This small red nose is the window through which a cat toy's laser shines. Datum: outer surface of the toy's flat face, on the nose's centre line.

- The face wall is 1.8 mm thick, with a 3.8 mm hole.
- Behind it is a pocket from 1.8 to 3.3 mm deep, 11 mm wide, reaching 3.1 mm below the centre. Ribs close its back at 4 mm to each side, up to 0.5 mm below the centre. The pocket is open upward until the toy is closed.
- The laser's front, 6 mm across with a 2.5 mm opening for the beam, lies 3.8 mm behind the datum.
- Its 650 nm beam points 6° down and crosses the datum at the centre. It must leave as narrow as it came.
- A paw may push with 15 N, and the nose must not come out forwards.
- 100,000 a year, for dry rooms.

The beam decides both material and shape. Clear red polycarbonate passes 650 nm light and stands knocks, and injection moulding gives polished faces straight from the tool.

A plain dome would act as a lens. I flatten the tip to a pane 2 mm across and 1 mm thick, with parallel faces, and let the rest of the dome stay round. Behind the pane a bore of about 1.6 mm lets the light through air, and flares over its last millimetre. The middle of the beam runs 0.34 mm above centre at the back and, bent by the pane, 0.17 mm below it at the tip, inside both. Its edges set the limit. Where the flare ends, the middle is 0.24 mm above centre in a bore of 0.81 mm radius, and the nose can rest 0.07 mm low in its hole. That leaves 0.5 mm, so only a beam up to 1 mm across passes whole; one that fills the laser's 2.5 mm opening would strike the wall and scatter. A bore wide enough for that would leave the stub a wall of only 0.3 mm. So I ask the laser's designer to narrow its opening to 0.8 mm, which leaves the beam 0.1 mm to spare at the bore's wall. The narrower opening may dim the dot, but the laser's power isn't to be raised to make up for it.

The stub is 3.6 mm across in its 3.8 mm hole and stands 2 mm proud. A flange of 10 × 6 × 1.2 mm drops into the pocket. It is too large to come out forwards, and a push lands on the ribs 4 mm to each side, not on the laser.

The model, in build123d:

```python
"""Nose. A hollow dome. Its tip is a flat pane, so that the beam leaves as narrow as it came."""

import math
from build123d import *

DRAFT, RIB_DRAFT, BORE_DRAFT = 1.0, 0.6, 0.6
NOSE_D, NOSE_PROUD, NOSE_BORE = 3.6, 2.0, 1.6
NOSE_FLANGE, NOSE_L, NOSE_WINDOW, NOSE_PANE = (10, 6, 1.2), 2.0, 2.0, 1.0
FOOT = (Align.CENTER, Align.CENTER, Align.MIN)


def slope(degrees):
    return math.tan(math.radians(degrees))


def post(places, d, tip, root, draft=RIB_DRAFT, mode=Mode.ADD):
    """Round bosses or cored holes along Z, d across at the tip and widening to the root."""
    length = abs(tip - root)
    wide = d / 2 + length * slope(draft)
    with Locations(*[(x, y, min(tip, root)) for x, y in places]):
        if draft:
            Cone(*((wide, d / 2) if tip > root else (d / 2, wide)), length, align=FOOT, mode=mode)
        else:
            Cylinder(d / 2, length, align=FOOT, mode=mode)


def block(x, y, size, tip, root, draft=RIB_DRAFT, turn=0, r=0, mode=Mode.ADD):
    """A rib or pocket along Z, of that size at the tip and widening to the root."""
    faces = []
    for z, more in ((tip, 0), (root, abs(tip - root) * slope(draft))):
        with BuildSketch(Plane.XY.offset(z)) as section:
            with Locations(Location((x, y), turn)):
                if r:
                    RectangleRounded(size[0] + 2 * more, size[1] + 2 * more, r + more)
                else:
                    Rectangle(size[0] + 2 * more, size[1] + 2 * more)
        faces.append(section.sketch.face())
    loft(faces, ruled=True, mode=mode)


r, back = NOSE_D / 2, -NOSE_L - NOSE_FLANGE[2]
centre = NOSE_PROUD - math.sqrt(r ** 2 - (NOSE_WINDOW / 2) ** 2)
with BuildPart() as nose:
    block(0, 0, NOSE_FLANGE[:2], back, -NOSE_L, DRAFT, r=1)
    with BuildSketch(Plane.XZ):
        with BuildLine():
            Polyline((NOSE_WINDOW / 2, NOSE_PROUD), (0, NOSE_PROUD), (0, -NOSE_L), (r + 0.03, -NOSE_L), (r, centre))
            RadiusArc((r, centre), (NOSE_WINDOW / 2, NOSE_PROUD), -r)
        make_face()
    revolve(axis=Axis.Z)
    post([(0, 0)], NOSE_BORE - 0.05, NOSE_PROUD - NOSE_PANE, back, BORE_DRAFT, Mode.SUBTRACT)
    post([(0, 0)], NOSE_BORE - 0.05, back + 1, back, 20, Mode.SUBTRACT)

result = nose.part
```
